The user of a small rangefinder turns this knob with finger and thumb and reads the distance from it. It clamps on a round head 10.97 mm across and 1.5 mm thick, whose outer face stands 6.1 mm from the housing at the near end of travel and 0.46 mm closer after 330°, and it must come off, or slip round for resetting. Clockwise from infinity, marks are needed at 0, 23, 39, 59, 78, 94, 117, 156, 187, 234 and 293°. An index post 4 mm across stands 12.7 mm from the axis. A fixed stop lug, 2.2 mm wide and 1.8 mm high, has its centre 7.84 mm from the axis, opposite the post; a 2 x 4 mm steel pin in the knob must meet it when the knob is wrung with 0.8 N·m. The camera leaves 10.8 mm below the axis. A cap 8.4 mm across, with a rim 0.3 mm high, is glued into the middle of the knob's face. Quantity: 10,000 yearly.

Aluminium 6061-T6, turned from knurl-drawn rod, gives grip and a bright face for engraving at little weight. The knob is 20.8 mm across, which leaves about 0.2 mm beside the index post and 0.4 mm above the camera. The closest marks, 15.6° apart, are still 2.8 mm apart at the rim.

An 11 mm socket, 3.6 mm deep, fits over the head and rests on its face. Two M1.6 set screws at 90° clamp it, and loosening them frees the knob to slip or come off.

The pin's hole is 1.98 mm, 2.5 mm deep and 8.1 mm from the axis. The pin stands out by 1.5 mm and overlaps the lug by 0.8 mm at the near stop. Wringing puts 800 / 7.84 = 102 N on it, so the torque bypasses the set screws. The marks are V-cuts 0.3 mm wide, which run out in the rim's chamfer. Eleven identical marks alone would not tell the distance, so ∞, 10, 6, 4, 3, 2.5, 2, 1.5, 1.25, 1 and 0.8 (metres) follow clockwise inside them, engraved 1.5 mm high and 0.15 mm deep with a line 0.2 mm wide. Each figure runs from its mark toward the axis and so stands upright at the index post; with its top toward the rim it would lie on its side there. The longest, 1.25, ends 5.7 mm from the axis, clear of the cap, and the closest figures are over 0.6 mm apart. A shallow recess in the face takes a centre cap.

CAD program (CadQuery, mm):

```python
"""Dial, at its near stop. Its rear face is z = 0, 2.5 mm from the housing; z points toward the user, and the index post lies toward -x.
Two set screws clamp its socket on the round head; with these loosened it is slipped to reset infinity, or drawn off."""

from math import atan, cos, radians, sin, tan
import cadquery as cq

SET_SCREW = 1.6
PLAY = 0.1
BREAK = 0.2
BASE = 42  # between the rangefinder's two lines of sight
DIAL_D = 20.8
DIAL_T = 4.4
DIAL_TEETH = 90
KNURL_DEPTH, EDGE = 0.3, 0.35
MARKS_M = (float("inf"), 10, 6, 4, 3, 2.5, 2, 1.5, 1.25, 1, 0.8)
TICK_L, TICK_W = 1.2, 0.3
FIGURE_H, FIGURE_LINE, FIGURE_GAP = 1.5, 0.2, 0.45  # the gap is between the middles of the engraved lines
STROKES = {  # the engraver's path for each sign, on a grid 2 high
    "∞": [(0, 1), (0.5, 1.5), (1.5, 0.5), (2, 1), (1.5, 1.5), (0.5, 0.5), (0, 1)],
    ".": [(0, 0), (0, 0.1)],
    "0": [(0, 0), (1, 0), (1, 2), (0, 2), (0, 0)],
    "1": [(0, 1.5), (0.5, 2), (0.5, 0)],
    "2": [(0, 2), (1, 2), (1, 1), (0, 0), (1, 0)],
    "3": [(0, 2), (1, 2), (0.5, 1), (1, 1), (1, 0), (0, 0)],
    "4": [(0.7, 0), (0.7, 2), (0, 0.6), (1, 0.6)],
    "5": [(1, 2), (0, 2), (0, 1), (1, 1), (1, 0), (0, 0)],
    "6": [(1, 2), (0, 2), (0, 0), (1, 0), (1, 1), (0, 1)],
    "8": [(0, 1), (1, 1), (1, 0), (0, 0), (0, 2), (1, 2), (1, 1)],
}
CAP_D = 8.4
CAP_RIM, DIAL_HOLE, SOCKET_D, SOCKET_DEPTH = 0.3, 5.5, 11, 3.6
CLAMP_Z, CLAMP_ANGLES = 2.7, (225, 315)  # the dial's set screws
TRAVEL = 330  # degrees from the near stop to infinity
DRIVE_PITCH = 0.5
STOP_D, STOP_HOLE, STOP_PIN_L, STOP_PIN_OUT = 2, 1.98, 4, 1.5  # an ISO 2338 pin, pressed to the floor of a reamed hole
STOP_LUG_W = 2.2
ARM = 15.5
STOP_ANGLE = (360 - TRAVEL) / 2
STOP_R = (STOP_D + STOP_LUG_W) / 2 / sin(radians(STOP_ANGLE))
STOP_AT = (STOP_R * cos(radians(STOP_ANGLE)), -STOP_R * sin(radians(STOP_ANGLE)))
TICKS = [TRAVEL - 180 - 360 * ARM * tan(atan(BASE / (1000 * m)) / 2) / DRIVE_PITCH for m in MARKS_M]


def knurled_disc(d, thickness, teeth):
    knurl = (
        cq.Workplane("XY")
        .polarArray(d / 2, 0, 360, teeth)
        .polygon(4, 2 * KNURL_DEPTH)
        .extrude(thickness)
    )
    return cq.Workplane("XY").circle(d / 2).extrude(thickness).edges("%CIRCLE").chamfer(EDGE).cut(knurl)


part = (
    knurled_disc(DIAL_D, DIAL_T, DIAL_TEETH)
    .faces(">Z")
    .workplane(origin=(0, 0, 0))
    .cboreHole(DIAL_HOLE, CAP_D + PLAY, CAP_RIM)
    .faces("<Z")
    .workplane(origin=(0, 0, 0))
    .cskHole(SOCKET_D, SOCKET_D + 2 * BREAK, 90, SOCKET_DEPTH)
)

stop_hole = cq.Workplane("XY").center(*STOP_AT).circle(STOP_HOLE / 2).extrude(STOP_PIN_L - STOP_PIN_OUT)
part = part.cut(stop_hole)

clamp = cq.Workplane("YZ", origin=(0, 0, CLAMP_Z)).circle(SET_SCREW / 2).extrude(DIAL_D)
for angle in CLAMP_ANGLES:
    part = part.cut(clamp.rotate((0, 0, 0), (0, 0, 1), angle))

tick = cq.Workplane("YZ", origin=(DIAL_D / 2 - TICK_L, 0, DIAL_T)).polygon(4, TICK_W).extrude(TICK_L)
for angle in TICKS:
    part = part.cut(tick.rotate((0, 0, 0), (0, 0, 1), angle))

# Each figure is drawn upright at the index post, then turned to its mark.
grid = (FIGURE_H - FIGURE_LINE) / 2
for metres, angle in zip(MARKS_M, TICKS):
    figure, x = cq.Workplane("XY"), TICK_L + FIGURE_GAP - DIAL_D / 2
    for sign in f"{metres:g}".replace("inf", "∞"):
        path = [cq.Vector(x + u * grid, (v - 1) * grid, DIAL_T) for u, v in STROKES[sign]]
        for start, end in zip(path, path[1:]):
            run = end - start
            stroke = cq.Workplane(cq.Plane(start + run.multiply(0.5), run))
            figure = figure.union(stroke.box(run.Length + FIGURE_LINE, FIGURE_LINE, TICK_W))
        x += max(u for u, v in STROKES[sign]) * grid + FIGURE_GAP
    part = part.cut(figure.rotate((0, 0, 0), (0, 0, 1), angle + 180))

result = part
```
